- Left front part of an underwater vehicle's float: gives lift and covers an arm's swing drive.
- Datum: main float's front face x = 0, vehicle's centreline y = 0, deck's top z = 0.
- It continues the float, which is 182 mm high and about 270 mm wide on each side. A right half meets it at y = 0.
- Stay behind x = 300; a camera head turns beyond. At full pan and tilt its camera canister swings back to x = 288, at y = 60 and z = 115.
- Swing drive: upright at (123, 170), up to z = 83. Its lead rises beside it, reaching 58.5 mm from the axis.
- Deck: 8 mm screws can come from below at (40, 70) and (40, 185).
- It must come off for work on the drive.
- Sea to 30 m. The whole vehicle floats only about 7 N light, so lift mustn't change with depth.
- Two a year.

For 30 m and two pieces a year, rigid PVC foam of 130 kg/m³ is routed from a block, underside first, and sealed with epoxy paint. The two seam faces are the block's own, set back so that a gap of 0.6 mm remains at each seam.

A well of 126 mm, 96 mm deep, clears the lead by 4.5 mm and the drive by 13 mm. About 70 mm of foam stays above its middle, and less toward the sloping side.

Air caught there would spoil the trim. Roughly a litre shrinks to a quarter at 30 m and takes some 7 N of lift with it, as much as the vehicle has to spare. A 9 mm hole therefore runs from the well into the rear seam, 1 mm below the well's ceiling.

Foam holds no thread. Two bores of 20.5 x 30 mm take threaded inserts set in resin, and the half lifts off after two screws. Outside, the top slopes down and the sides draw in toward a rounded front. Left whole, that front comes too close to the head: at z = 115 it stands at about x = 287, so the canister passes with 1 mm or less, which the paint can use up. Above z = 85 the front is therefore cut back to x = 283, from y = 0 to y = 90, which leaves the canister 5 mm. The cut's outer corner has a radius of 10 mm for the router, and the foam that it takes away costs about 0.2 N of lift. The right half mirrors this one, and clears the other canister in the same way.

The part in CadQuery (millimetres):

```python
"""Left nose, in the vehicle's coordinates: the brief's datum lies at x = 600, y = 0, z = 626."""

import cadquery as cq

DECK_Z = 616
DECK_T = 10
FLOAT_Z, FLOAT_TOP, SEAM_X, SEAM_GAP = DECK_Z + DECK_T, 808, 600, 0.6
FLOAT_ROWS = [(620, -4, 872, 274), (705, 20, 890, 268), (814, 98, 864, 214)]
TAPER_X, TAPER_Y, STERN_R, TAPER_R, NOSE_R = 700, 72, 40, 450, 85
CHIN_X, CHIN_Z, BROW_X, BROW_Z = 690, 674, 560, 754
TOP_EDGE_R, LOW_EDGE_R = 30, 10
CREASE_Y, CREASE_Z, CREASE_R = 264, 688, 12
NOSE_BOLTS = [(640, 70), (640, 185)]
INSERT_D = 20
INSERT_L = 30
WELL_D, WELL_TOP, WELL_VENT_D = 126, 722, 9  # room for a swing drive and its lead, which vents into the seam
RECESS_X, RECESS_Y, RECESS_Z, RECESS_R = 883, 90, 711, 10  # the front is cut back for the camera canister at full pan and tilt
SWING_X = 723
SHOULDER_Y = 170


def box(x0, x1, y0, y1, z0, z1):
    return cq.Workplane("XY", origin=(x0, y0, z0)).box(x1 - x0, y1 - y0, z1 - z0, centered=False)


def outline(z, stern, nose, y):
    """The float's rounded outline at height z."""
    side = [(stern, y, STERN_R), (TAPER_X, y, TAPER_R), (nose, y - TAPER_Y, NOSE_R)]
    corners = [(u, -v, r) for u, v, r in side] + side[::-1]
    wire = cq.Wire.makePolygon([cq.Vector(u, v, z) for u, v, _ in corners], close=True)
    for u, v, r in corners:
        corner = cq.Vector(u, v, z)
        vertex = min(wire.Vertices(), key=lambda p: (p.Center() - corner).Length)
        wire = wire.fillet2D(r, [vertex])
    return wire


def float_body():
    hull = cq.Workplane(obj=cq.Solid.makeLoft([outline(*row) for row in FLOAT_ROWS]))
    below_brow = (
        cq.Workplane("XZ")
        .moveTo(-20, 600)
        .lineTo(-20, FLOAT_TOP)
        .lineTo(BROW_X, FLOAT_TOP)
        .tangentArcPoint((900, BROW_Z), relative=False)
        .lineTo(900, 600)
        .close()
        .extrude(300, both=True)
    )
    above_chin = (
        cq.Workplane("XZ")
        .moveTo(-20, 820)
        .lineTo(-20, FLOAT_Z)
        .lineTo(CHIN_X, FLOAT_Z)
        .tangentArcPoint((900, CHIN_Z), relative=False)
        .lineTo(900, 820)
        .close()
        .extrude(300, both=True)
    )
    hull = hull.intersect(below_brow.intersect(above_chin))

    for way, radius in ((1, TOP_EDGE_R), (-1, LOW_EDGE_R)):
        hull = (
            hull.faces("%PLANE or %CYLINDER")
            .filter(lambda f: f.normalAt().z * way > 0.9)
            .edges()
            .filter(lambda e: e.Length() < 400 or abs(e.Center().y) > 100 or e.Center().x < 200)
            .fillet(radius)
        )

    crease = (
        cq.Workplane("YZ")
        .polyline([
            (CREASE_Y - 14, FLOAT_Z - 7),
            (CREASE_Y + 30, FLOAT_Z - 7),
            (CREASE_Y + 30, CREASE_Z + 40),
            (CREASE_Y, CREASE_Z),
            (CREASE_Y, FLOAT_Z + 7),
        ])
        .close()
        .extrude(900)
        .edges(cq.selectors.NearestToPointSelector((450, CREASE_Y, CREASE_Z)))
        .fillet(CREASE_R)
        .edges(cq.selectors.NearestToPointSelector((450, CREASE_Y, FLOAT_Z + 7)))
        .fillet(LOW_EDGE_R)
    )
    return hull.cut(crease)


well = cq.Workplane("XY", origin=(SWING_X, SHOULDER_Y, 600)).circle(WELL_D / 2).extrude(WELL_TOP - 600)
vent = (
    cq.Workplane("YZ", origin=(SEAM_X + SEAM_GAP, SHOULDER_Y, WELL_TOP - WELL_VENT_D / 2 - 1))
    .circle(WELL_VENT_D / 2)
    .extrude(SWING_X - SEAM_X - WELL_D / 2 + 5)
)
inserts = (
    cq.Workplane("XY", origin=(0, 0, FLOAT_Z))
    .pushPoints(NOSE_BOLTS)
    .circle((INSERT_D + 0.5) / 2)
    .extrude(INSERT_L)
)
recess = box(RECESS_X, 900, 0, RECESS_Y, RECESS_Z, 820).edges("|Z and <X and >Y").fillet(RECESS_R)

result = (
    float_body()
    .intersect(box(SEAM_X + SEAM_GAP, 900, SEAM_GAP / 2, 300, 600, 820))
    .cut(well)
    .cut(vent)
    .cut(inserts)
    .cut(recess)
)
```
